We need the right and front sides of the tapered lower body of a robot pedestal. It carries the column's load down to the foot plate.

Datum: the robot's vertical axis at floor level; x forward, y left, z up.
- Foot: stands on a flat steel plate at z = 85. The body's outside there is a 730 mm square centred at x = −75, y = 0.
- Top: a 440 mm square outside, centred on the axis, under a steel diaphragm at z = 810.
- Front left corner: the left wall, 8 mm steel plate, runs out to the corner.
- Rear right corner: the rear wall will be cut to end against this part's inner face.

The whole body takes 10 kN downwards and, at its top, a moment of up to 14 kN m from any side. Sway matters more than strength. Surroundings: wet, with water-based overspray. Sixty a year.

Sway governs, so the load should run in wide, flat walls. With 8 mm plate, the 440 mm square at the top has a section modulus of 1.96 x 10⁶ mm³. A moment square to a wall stresses it to 7.2 N/mm². Across the corners the modulus falls to 1.38 x 10⁶ mm³, and the stress rises to 10.1 N/mm², still very little for S235.

I make both sides from one piece of S235, laser-cut and folded once. Two separate plates would need another long corner weld. The right side leans in by 11.3° and the front by 5.5°, so the fold is 88.9°, not a right angle. Its inside radius is 12 mm.

The right side runs out to the rear corner and covers the rear wall's end. The front stops one 8 mm plate short of the left corner and butts against the left wall's inner face.

All edges are cut square to the plate. The inner edge therefore rests on the foot plate, and the outer edge stands about 1 to 2 mm clear, where the fillet weld goes. The outer cut edges are broken by 0.5 mm so that paint covers them.

CAD program (build123d, mm):

```python
"""Front skirt."""

from math import radians, tan
from build123d import *

O = Vector(0, 0, 0)
MID = (0, 0)


def rect(u0, u1, v0, v1):
    return [(u0, v0), (u1, v0), (u1, v1), (u0, v1)]


def square(side, centre=MID):
    return rect(centre[0] - side / 2, centre[0] + side / 2, centre[1] - side / 2, centre[1] + side / 2)


EDGE_BREAK = 0.5  # on the cut edges of pieces too large to tumble: plates get it from a grinder, milled faces from a chamfer mill
SKIRT_CENTRE, SKIRT_SIDE, COLUMN_SIDE, PEDESTAL_WALL, PEDESTAL_BEND = (-75, 0), 730, 440, 8, 12
FOOT_PLATE_Z = 55
FOOT_PLATE_T = 30
KNEE_Z = 810


def outward(wall):
    return (wall[1] - wall[0]).cross(wall[3] - wall[0]).normalized()


def skirt_walls(first):
    """A half's two walls and the one beyond. Walls count right, front, left, rear; each is its outer face: two lower corners, then two upper."""
    low = [Vector(x, y, FOOT_PLATE_Z + FOOT_PLATE_T) for x, y in square(SKIRT_SIDE, SKIRT_CENTRE)] * 2
    high = [Vector(x, y, KNEE_Z) for x, y in square(COLUMN_SIDE)] * 2
    return [[low[k], low[k + 1], high[k + 1], high[k]] for k in range(first, first + 3)]


FRONT_WALLS = skirt_walls(0)
walls = FRONT_WALLS
broken = True

a, b, beyond = map(list, walls)
angle, ridge, outer = outward(a).get_angle(outward(b)), (a[2] - a[1]).normalized(), PEDESTAL_BEND + PEDESTAL_WALL
fold, butt = outer * tan(radians(angle / 2)), PEDESTAL_WALL / outward(b).cross(outward(beyond)).length
for wall, start, end in ((a, 0, fold), (b, fold, butt)):
    along, lift = (wall[1] - wall[0]).normalized(), PEDESTAL_WALL * outward(wall).Z
    for foot, top, back in ((0, 3, start), (1, 2, -end)):
        edge = (wall[top] - wall[foot]).normalized()
        shift = along * (back / along.cross(edge).length)
        wall[foot], wall[top] = wall[foot] + shift + edge * (lift / edge.Z), wall[top] + shift
foot, top, inward = a[1] + ridge * (max((b[0] - a[1]).dot(ridge), 0) + 1), a[2] + ridge * (min((b[3] - a[2]).dot(ridge), 0) - 1), outward(a) * -PEDESTAL_WALL
with BuildPart() as part:
    add(Solid.revolve(Face(Wire.make_polygon([foot, top, top + inward, foot + inward])), angle, Axis(foot - outward(a) * outer, ridge)))
    for wall, at_fold in ((a, a[1:3]), (b, b[::3])):
        skin = Face(Wire.make_polygon(wall))
        plate = Solid.extrude(skin, outward(wall) * -PEDESTAL_WALL)
        cut_edges = [plate.edges().sort_by_distance(e.center())[0] for e in skin.edges().sort_by_distance(sum(at_fold, O) / 2)[1:]]
        add(plate.chamfer(EDGE_BREAK, None, cut_edges) if broken else plate)

result = part.part
```
